One piece a servo, 100,000 a year: it takes torque from the gear train and turns the user's horn. Heights in mm on its axis; z 3.45 is the top of a fixed boss.
- Boss: 4.96 at its top, tapering 0.5° a side. It carries the gear.
- Upper bearing: a pressed-in nylon bush, bore 6.0 before pressing, z 9.0 to 11.4.
- Driving pinion: 11.1 away, 10 teeth, module 0.6, 25°, shift +0.25, z 1.6 to 5.9. Ratio 2.7, backlash 0.03. Above it turns a 14.25 wheel, z 5.9 to 8.5.
- Sensor shaft: 3 across, flats 1.6 apart, up to z 5.8. No play.
- Horn: 25-tooth spline, 5.8 across, z 12.5 to 16.5; 2.6 tapping screw.
- Stop ribs hang down to z 6.9, 4.8 to 9.4 out, their faces 1.2 off the radial line at 95° either way from centre.
- Room: 17.8 wide; a case rim below z 0.9.
- Load: 0.35 N m, 23 N sideways at the tip. Damp air.

Wheel, shaft, spline and stop in one acetal moulding leave no joint to slip. Acetal runs on the boss without a bush and hardly swells in damp air.

The wheel has 27 teeth and measures 17.1 mm across. It starts at z 1.25, just above the case rim. Of its 4.2 mm face, 3.85 mm meets the pinion and carries 0.35 / 0.0081 = 43 N. Both faces are cored 1.1 mm deep, which leaves a 2 mm web that cools evenly.

The hub above is 7 mm across, so the neighbouring 14.25 mm wheel clears it by 0.4 mm. The lug reaches 7 mm out and would hit that wheel, so it points away from it at centre. It overlaps the stop ribs by 1.5 mm in height.

Below, a 5 mm socket tapers with the boss. Its slot is 0.03 mm narrower than the sensor's flats. The journal is 5.9 mm. Teeth, journal and spline lie in one mould half, so they run true to each other. The 2.2 mm screw hole is 9 mm deep.

CAD program (FreeCAD, mm):

```python
"""Output gear."""

import math
import FreeCAD as App
import Part
from FreeCAD import Vector

DRAFT = 0.5
LEAN = math.tan(math.radians(DRAFT))
STAGE_4 = (0.6, 10, 27, 0.25, 25, 0.95, 0.03)
BORE_LEAD = 0.15
OUTPUT_Z, OUTPUT_WHEEL_Z, OUTPUT_FACE = 24.5, 1.25, 4.2
LOWER_HUB_D, OUTPUT_HUB_D, OUTPUT_SHOULDER = 8, 7, 8.9
OUTPUT_RIM_D, OUTPUT_RECESS = 11.2, 1.1
SOCKET_D, SOCKET_DEPTH = 5, 3.5  # runs on the fixed boss
SLOT_DEPTH, SLOT_GRIP = 2.9, 0.03  # the slot is this much narrower than the potentiometer's flats
LUG_W, LUG_R, LUG_TOP = 2.4, 7, 8.4
SPLINE_TEETH, SPLINE_D, SPLINE_ROOT_D, SPLINE_L, TIP_Z = 25, 5.8, 5.35, 4, 41  # Futaba 25T spline
HORN_HOLE_D, HORN_HOLE_DEPTH = 2.2, 9  # for a 2.6 tapping screw
BUSH_BORE = 6
JOURNAL_D = BUSH_BORE - 0.1  # the nylon bush closes as it is pressed in, and again as it takes up water
ROOT_R = 0.3
LEAD_IN = 0.3
POT_SHAFT_D = 3
POT_FLATS = 1.6
Z_AXIS = Vector(0, 0, 1)


def polar(radius, angle, z):
    return Vector(radius * math.cos(angle), radius * math.sin(angle), z)


def polygon(points):
    return Part.Face(Part.makePolygon(points + points[:1]))


def turned(profile):
    """Solid of revolution about the z axis, from (radius, height) points."""
    return polygon([Vector(r, 0, z) for r, z in profile]).revolve(Vector(0, 0, 0), Z_AXIS, 360)


def spline(points):
    curve = Part.BSplineCurve()
    curve.interpolate(points)
    return curve.toShape()


def toothed(z, module, teeth, shift, pressure_angle, addendum, backlash, phase):
    """Involute spur gear with rounded roots, at height z; a tooth stands at phase (in pitches) from +x."""
    alpha = math.radians(pressure_angle)
    pitch_r = module * teeth / 2
    base_r = pitch_r * math.cos(alpha)
    tip_r = pitch_r + module * (addendum + shift)
    root_r = pitch_r - module * (1.25 - shift)
    form_r = max(base_r, root_r + 0.3 * module)
    half_at_base = (math.pi / 2 + 2 * shift * math.tan(alpha) - backlash / 2 / module) / teeth + math.tan(alpha) - alpha
    first, last = (math.sqrt((r / base_r) ** 2 - 1) for r in (form_r, tip_r))
    rolls = [math.sqrt(first**2 + (last**2 - first**2) * k / 5) for k in range(6)]
    flank = [(base_r * math.hypot(1, t), half_at_base - t + math.atan(t)) for t in rolls]
    step = 2 * math.pi / teeth
    rising = [polar(r, phase * step - half, z) for r, half in flank]
    falling = [polar(r, phase * step + half, z) for r, half in reversed(flank)]
    tooth = [
        spline(rising),
        Part.Arc(rising[-1], polar(tip_r, phase * step, z), falling[0]).toShape(),
        spline(falling),
        Part.Arc(falling[-1], polar(root_r, (phase + 0.5) * step, z),
                 polar(form_r, (phase + 1) * step - flank[0][1], z)).toShape(),
    ]
    outline = [edge.rotated(Vector(0, 0, 0), Z_AXIS, k * 360 / teeth) for k in range(teeth) for edge in tooth]
    return Part.Face(Part.Wire(outline))


def wheel(z, stage):
    module, _, teeth, shift, pressure_angle, _, backlash = stage
    return toothed(z, module, teeth, -shift, pressure_angle, 1, backlash, 0)


def edges_at(part, z):
    """The level edges of a part at height z."""
    return [edge for edge in part.Edges if all(abs(point.z - z) < 1e-4 for point in edge.discretize(3))]


top, web_z, wheel_top = TIP_Z - OUTPUT_Z, OUTPUT_WHEEL_Z + OUTPUT_FACE / 2, OUTPUT_WHEEL_Z + OUTPUT_FACE
step = 2 * math.pi / SPLINE_TEETH
gear = wheel(OUTPUT_WHEEL_Z, STAGE_4).extrude(Vector(0, 0, OUTPUT_FACE))

# both faces are cored out to an even web
gear = gear.cut(Part.makeCone(OUTPUT_RIM_D / 2 - 0.2, OUTPUT_RIM_D / 2, OUTPUT_RECESS,
                              Vector(0, 0, wheel_top - OUTPUT_RECESS)))
gear = gear.cut(Part.makeCone(OUTPUT_RIM_D / 2, OUTPUT_RIM_D / 2 - 0.2, OUTPUT_RECESS,
                              Vector(0, 0, OUTPUT_WHEEL_Z)))

# hub, shoulder and journal
hub = turned([(0, 0), (LOWER_HUB_D / 2, 0), (LOWER_HUB_D / 2 + 0.05, web_z), (OUTPUT_HUB_D / 2 + 0.1, web_z),
              (OUTPUT_HUB_D / 2, OUTPUT_SHOULDER), (JOURNAL_D / 2, OUTPUT_SHOULDER),
              (JOURNAL_D / 2, top - SPLINE_L), (0, top - SPLINE_L)])
gear = gear.fuse(hub).removeSplitter()
gear = gear.makeFillet(ROOT_R, edges_at(gear, OUTPUT_WHEEL_Z + OUTPUT_RECESS) + edges_at(gear, wheel_top - OUTPUT_RECESS))

# serration for the horn
serration = polygon([polar(d / 2, (k + part) * step, top - SPLINE_L) for k in range(SPLINE_TEETH)
                     for d, part in ((SPLINE_D, -0.12), (SPLINE_D, 0.12), (SPLINE_ROOT_D, 0.42), (SPLINE_ROOT_D, 0.58))])
gear = gear.fuse(serration.extrude(Vector(0, 0, SPLINE_L))).removeSplitter()

# its tip leads into the bush and the horn
gear = gear.cut(turned([(SPLINE_D / 2 - BORE_LEAD, top), (SPLINE_D / 2 + BORE_LEAD, top - 4 * BORE_LEAD),
                        (SPLINE_D / 2 + BORE_LEAD, top)]))

# stop lug, rooted in the web
lug = Part.makeBox(LUG_R, LUG_W, LUG_TOP - web_z, Vector(0, -LUG_W / 2, web_z))
gear = gear.fuse(lug).removeSplitter()

gear = gear.cut(Part.makeCone(SOCKET_D / 2 + SOCKET_DEPTH * LEAN, SOCKET_D / 2, SOCKET_DEPTH))
gear = gear.cut(Part.makeCone(SOCKET_D / 2 + LEAD_IN, SOCKET_D / 2, LEAD_IN))

# slot, a press fit on the potentiometer's flats
slot_r = POT_SHAFT_D / 2 + 0.1
slot_y = (POT_FLATS - SLOT_GRIP) / 2
slot_x = math.sqrt(slot_r**2 - slot_y**2)
a, b, c, d = (Vector(x, y, SOCKET_DEPTH) for x, y in
              ((-slot_x, -slot_y), (slot_x, -slot_y), (slot_x, slot_y), (-slot_x, slot_y)))
slot = Part.Face(Part.Wire([
    Part.LineSegment(a, b).toShape(),
    Part.Arc(b, Vector(slot_r, 0, SOCKET_DEPTH), c).toShape(),
    Part.LineSegment(c, d).toShape(),
    Part.Arc(d, Vector(-slot_r, 0, SOCKET_DEPTH), a).toShape(),
]))
gear = gear.cut(slot.extrude(Vector(0, 0, SLOT_DEPTH)))
gear = gear.makeChamfer(BORE_LEAD, [edge for edge in edges_at(gear, SOCKET_DEPTH) if isinstance(edge.Curve, Part.Line)])

gear = gear.cut(Part.makeCone(HORN_HOLE_D / 2 - 0.08, HORN_HOLE_D / 2, HORN_HOLE_DEPTH,
                              Vector(0, 0, top - HORN_HOLE_DEPTH)))

result = gear
Part.show(result)
```
